Each side of a robot's forearm is open and needs a cover; 300 arms take 600 a year. Origin: wrist axis at the forearm's middle plane; x forward, z up, mm.

The forearm's side faces lie 46 out, with a gasket squeezed to 1 mm on them. Their outline runs from x = -185, 94 high, to a round tip of radius 37.5 about the origin. Behind x = -185 the casting's own skin is 51 out and widening forward at 12 degrees. M3 screws with a shoulder 4 mm across go in at (34.4, 0), (-13, ±35.7), (-78, ±42.3) and (-179.5, ±42.8). The shoulders are 4 mm long, but 2.5 mm at the last two.

On one side a belt runs between pulleys at x = 0 and -115, both 35 across at the pitch line; moving parts reach 57.3 out. On the other side leads coil round the wrist axis, clear of x = -88 to -76 at z = 0; their clip at (-62, 25) reaches 58.6 out. People lean on the covers. Coolant mist is about.

The outline and the screws are symmetrical about z = 0, so one cover turned over fits the other side. That doubles the number from one mould, and 600 a year carries an injection mould for ABS. The cover is painted.

The wall is 2 mm and its outside lies 61.5 mm out, which leaves 2.2 mm over the moving parts and 0.9 mm over the leads' clip. At the rear the cover ends 1 mm short of the casting's skin and carries on its 12 degree flare up to x = -136, and from there it is parallel. Its edges have a 6 mm radius.

A leaning hand could push so thin a wall onto the belt. A post of two crossed ribs, 12 mm wide and 1 mm thick, therefore stands at x = -82 between the belt's runs and ends 0.2 mm short of the casting. Ribs shrink less than a solid post. With the 1.2 degree draft of the rest, though, they would thicken from 1 mm at the tip to 1.6 mm at the wall, nearly 80% of its 2 mm, and that can leave sink marks on the outside. Their draft is only 0.5 degrees, which makes them 1.2 mm at the wall, about 60% of it.

The screws sit in pockets that open through the cover's edge, with 4.4 mm holes for their shoulders.

The model, in build123d:

```python
"""Forearm cover."""

import math
from collections import namedtuple
from functools import cache
from build123d import *

FAR = 1
DRAFT = 1.2  # degrees, on the casting's skin and on this moulding
SLOPE = math.tan(math.radians(DRAFT))
RIB_SLOPE = math.tan(math.radians(0.5))  # of the post's ribs, which must stay thin where they meet the wall
SQUEEZED = 1
STEP_HOLE = 4.4
POCKET_R, POCKET_WALL = 3.1, 1.5  # pockets for the cover screws
ELBOW_OUT = 49
FORE_ROOT, FORE_COVER_X, FORE_CREASE = -193.5, -184, -136
FORE_H, FORE_TIP_R, FORE_KNEE = 47, 37.5, (-110, 400)  # half height; where the taper begins, and its radius
FORE_OUT, FORE_COVER_OUT, FORE_EDGE, FORE_COVER_WALL = 46, 61.5, 6, 2
FORE_POST_X, FORE_POST, FORE_POST_GAP = -82, (12, 1), 0.2  # crossed ribs prop the cover between the belt's runs


def side(y):
    """The sketch plane at y whose axes are x and z."""
    return Plane.XZ.offset(-y)


def flank(way, out, at=(0, 0)):
    """The face on one side of a link, looking outward, with its origin at (x, z)."""
    return Plane((at[0], way * out, at[1]), x_dir=(1, 0, 0), z_dir=(0, way, 0))


def polar(r, angle, at=(0, 0)):
    return at[0] + r * math.cos(math.radians(angle)), at[1] + r * math.sin(math.radians(angle))


def grid(width, height, at=(0, 0)):
    return [(at[0] + i * width / 2, at[1] + j * height / 2) for i, j in ((-1, -1), (1, -1), (1, 1), (-1, 1))]


def corners(points):
    """The circles (x, y, r) that round an anticlockwise polygon of (x, y, r); hollow corners get a negative r."""
    circles = []
    for a, (x, y, r), b in zip(points[-1:] + points[:-1], points, points[1:] + points[:1]):
        u, v = Vector(a[0] - x, a[1] - y).normalized(), Vector(b[0] - x, b[1] - y).normalized()
        centre = Vector(x, y) + (u + v) * (r / u.cross(v).length)
        circles.append((centre.X, centre.Y, math.copysign(r, v.cross(u).Z)))
    return circles


def oblong(x0, x1, y0, y1, r=3):
    return corners([(x0, y0, r), (x1, y0, r), (x1, y1, r), (x0, y1, r)])


def centred(size, r=3, at=(0, 0)):
    return corners([(x, y, r) for x, y in grid(*size, at)])


def tangents(circles, inset=0):
    """The straight runs of a band that is laid anticlockwise round the circles."""
    rounds = [(Vector(x, y), r - inset) for x, y, r in circles]
    runs = []
    for (a, ra), (b, rb) in zip(rounds, rounds[1:] + rounds[:1]):
        turn = math.atan2((b - a).Y, (b - a).X) - math.acos((ra - rb) / (b - a).length)
        out = Vector(math.cos(turn), math.sin(turn))
        runs.append((a + out * ra, b + out * rb))
    return runs


def outline(shape, inset=0):
    """The face inside that band; a shape may also be a function of the inset."""
    if callable(shape):
        return shape(inset)
    runs, edges = tangents(shape, inset), []
    for (p, q), (s, _) in zip(runs, runs[1:] + runs[:1]):
        edges += [Edge.make_line(p, q), Edge.make_tangent_arc(q, q - p, s)]
    return Face(Wire(edges))


def slab(shape, out, inset=0, edge=0):
    """A side outline carried to both sides, drafted from the middle plane."""
    with BuildPart() as body:
        loft([side(y) * outline(shape, inset - SLOPE * (out - abs(y))) for y in (-out, 0, out)], ruled=True)
        if edge:
            faces = body.faces().sort_by(Axis.Y)
            fillet(faces[0].edges() + faces[-1].edges(), edge)
    return body.part


def wedge(shape, root, tip, inset=0, edge=0, slope=SLOPE):
    """A side outline from y = root to y = tip, where it is smallest."""
    with BuildPart() as body:
        loft([side(root) * outline(shape, inset - slope * abs(tip - root)), side(tip) * outline(shape, inset)], ruled=True)
        if edge:
            fillet(body.faces().sort_by(Axis.Y)[-1 if tip > root else 0].edges(), edge)
    return body.part


def rod(face, r, length):
    return Solid.make_cylinder(r, length, face)


def screw_way(spots, shape):
    """For each cover screw, the direction (degrees) in which its pocket opens through the rim."""
    rim = outline(shape).outer_wire()
    ways = [rim.closest_points(Vertex(x, z, 0))[0] - Vector(x, z) for x, z in spots]
    return [math.degrees(math.atan2(v.Y, v.X)) for v in ways]


def pocket_shape(spot, way, r):
    return [(*spot, r), (*polar(8, way, spot), r + 0.6)]


Cover = namedtuple("Cover", "outside room shape rim screws")


def cover_pockets(cover):
    ways = screw_way([spot for spot, _ in cover.screws], cover.shape)
    return [wedge(pocket_shape(spot, way, POCKET_R), cover.rim + 30, seat) for (spot, seat), way in zip(cover.screws, ways)]


def cover_bosses(cover):
    ways = screw_way([spot for spot, _ in cover.screws], cover.shape)
    return [wedge(pocket_shape(spot, way, POCKET_R + POCKET_WALL), cover.rim + 31, cover.rim - 2) for (spot, _), way in zip(cover.screws, ways)]


def cover_holes(cover):
    return [rod(flank(FAR, seat - 8, spot), STEP_HOLE / 2, 8) for spot, seat in cover.screws]


def cover_room(cover):
    with BuildPart() as room:
        add(cover.room)
        add(cover_bosses(cover), mode=Mode.SUBTRACT)
    return room.part


def cover_piece(cover):
    with BuildPart() as shell:
        add(cover.outside)
        add(cover_room(cover), mode=Mode.SUBTRACT)
        add(cover_pockets(cover), mode=Mode.SUBTRACT)
        add(cover_holes(cover), mode=Mode.SUBTRACT)
    return shell.part


FORE_SIDE = [(0, 0, FORE_TIP_R), (FORE_KNEE[0], FORE_H - FORE_KNEE[1], FORE_KNEE[1]), (-230, FORE_H - 10, 10), (-230, 10 - FORE_H, 10), (FORE_KNEE[0], FORE_KNEE[1] - FORE_H, FORE_KNEE[1])]
FORE_SCREWS = [(FORE_TIP_R - 3.1, 0), *((x, way * z) for way in (-1, 1) for x, z in ((-13, 35.7), (-78, 42.3)))]
FORE_ROOT_SCREWS = [(-179.5, way * 42.8) for way in (-1, 1)]


@cache
def forearm_skin(wall=0):
    """The whole forearm with its covers, which widen from the root to a crease."""
    half, taper = FORE_COVER_OUT - wall, (FORE_COVER_OUT - ELBOW_OUT) / (FORE_CREASE - FORE_ROOT)
    root = half - taper * (FORE_CREASE + 250)
    with BuildPart() as skin:
        with BuildSketch():
            Polygon((-250, -root), (FORE_CREASE, -half), (60, -half), (60, half), (FORE_CREASE, half), (-250, root), align=None)
        extrude(amount=60, both=True)
        add(slab(FORE_SIDE, FORE_COVER_OUT + 1, wall + SLOPE * (FORE_COVER_OUT + 1 - FORE_OUT)), mode=Mode.INTERSECT)
        rims = [e for e in skin.edges() if min(abs((e @ t).Y) for t in (0, 0.5, 1)) > 30 and math.hypot(e.center().X - FORE_CREASE, e.center().Z) > 5]
        fillet(rims, FORE_EDGE - wall)
    return skin.part


FORE_COVER_RIM, FORE_COVER_SEAT, FORE_ROOT_SEAT = FORE_OUT + SQUEEZED, FORE_OUT + 4, FORE_OUT + 2.5


def forearm_crown(wall):
    with BuildPart() as crown:
        add(forearm_skin(wall))
        add(wedge(oblong(FORE_COVER_X + wall + 0.3, 70, -70, 70), FORE_COVER_RIM, FORE_COVER_OUT + 2), mode=Mode.INTERSECT)
    return crown.part


@cache
def forearm_cover():
    screws = [(spot, FORE_COVER_SEAT) for spot in FORE_SCREWS] + [(spot, FORE_ROOT_SEAT) for spot in FORE_ROOT_SCREWS]
    post = [wedge(centred(size, 0.4, (FORE_POST_X, 0)), FORE_COVER_OUT - 1, FORE_OUT + FORE_POST_GAP, slope=RIB_SLOPE) for size in (FORE_POST, FORE_POST[::-1])]
    with BuildPart() as room:
        add(forearm_crown(FORE_COVER_WALL))
        root = room.faces().sort_by(Axis.X)[0]
        fillet(root.edges().sort_by(Axis.Y)[-1], FORE_COVER_WALL / 2)
        add(post, mode=Mode.SUBTRACT)
        ceiling = room.faces().sort_by_distance((FORE_POST_X + FORE_POST[0] / 2, FORE_COVER_OUT, FORE_POST[0] / 2))[0]
        fillet(ceiling.inner_wires()[0].edges(), FORE_COVER_WALL / 4)
    return Cover(forearm_crown(0) + post, room.part, FORE_SIDE, FORE_COVER_RIM, screws)


@cache
def make_forearm_cover():
    return cover_piece(forearm_cover())


result = make_forearm_cover()
```
